The last pumping stage of a diffusion pump fires oil vapour sideways through this arm into a small condenser. The jet carries the pumped gas along.

Distances are from the pump's axis, along the level centreline of the arm.
- The nozzle's mouth is 21 mm across and ends at 63 mm. Gas must be able to enter round the jet.
- The pump's barrel is 155 mm inside and 159 mm outside.
- The condenser is an upright can, 72 mm inside and 76 mm outside, with its axis at 160 mm.
- The arm is welded into round holes, 48 mm across in the barrel and 28 mm in the can.
- The jet can fill a passage of about 4.5 cm²; anything wider lets gas flow back.
- Condensed oil must run back to the barrel.
- The arm carries the condenser. An accidental push of 100 N may act 164 mm above the centreline, at the backing port.
- Vacuum and hot oil inside, atmosphere outside.
- 300 per year.

The arm needs a wide mouth for gas and a narrow way out that the jet can fill. It starts with a 44 mm bore and narrows to 24 mm, which is 4.5 cm². The cone also drains it: its floor falls 10 mm toward the barrel over 30 mm of length.

I turn it from stainless 304, boring the cone from the mouth. The arm is 55 mm long and reaches from 73 to 128 mm, so each end stands through its curved wall all round. Both ends are cylinders, 10 and 15 mm long, because a cone would not fit a round hole through the wall's thickness.

The wall is about 2 mm. The narrow end, 27.9 mm outside, is the weakest section. A 100 N push along the arm's direction at the port bends it with 100 × 164 = 16,400 N·mm; over a section modulus of 965 mm³ that is 17 MPa, far below what 304 bears.

The part in FreeCAD (millimetres):

```python
"""Side arm. The cone narrows toward the condenser, so that its floor drains to the boiler.

z runs along the arm toward the condenser, from 0 at the mouth, 73 mm from the pump's axis.
"""

import FreeCAD as App
import Part
from FreeCAD import Vector

WALL = 2
SLIP = 0.1
ARM_L = 55
ARM_MOUTH_R = 24
ARM_R = 14
ARM_CONE = (10, 40)


def arm_body(inset):
    mouth_r = ARM_MOUTH_R - inset
    end_r = ARM_R - inset
    z0, z1 = ARM_CONE
    mouth = Part.makeCylinder(mouth_r, z0)
    cone = Part.makeCone(mouth_r, end_r, z1 - z0, Vector(0, 0, z0))
    end = Part.makeCylinder(end_r, ARM_L - z1, Vector(0, 0, z1))
    return mouth.multiFuse([cone, end]).removeSplitter()


part = arm_body(SLIP / 2).cut(arm_body(WALL))

result = part.removeSplitter()
Part.show(result)
```
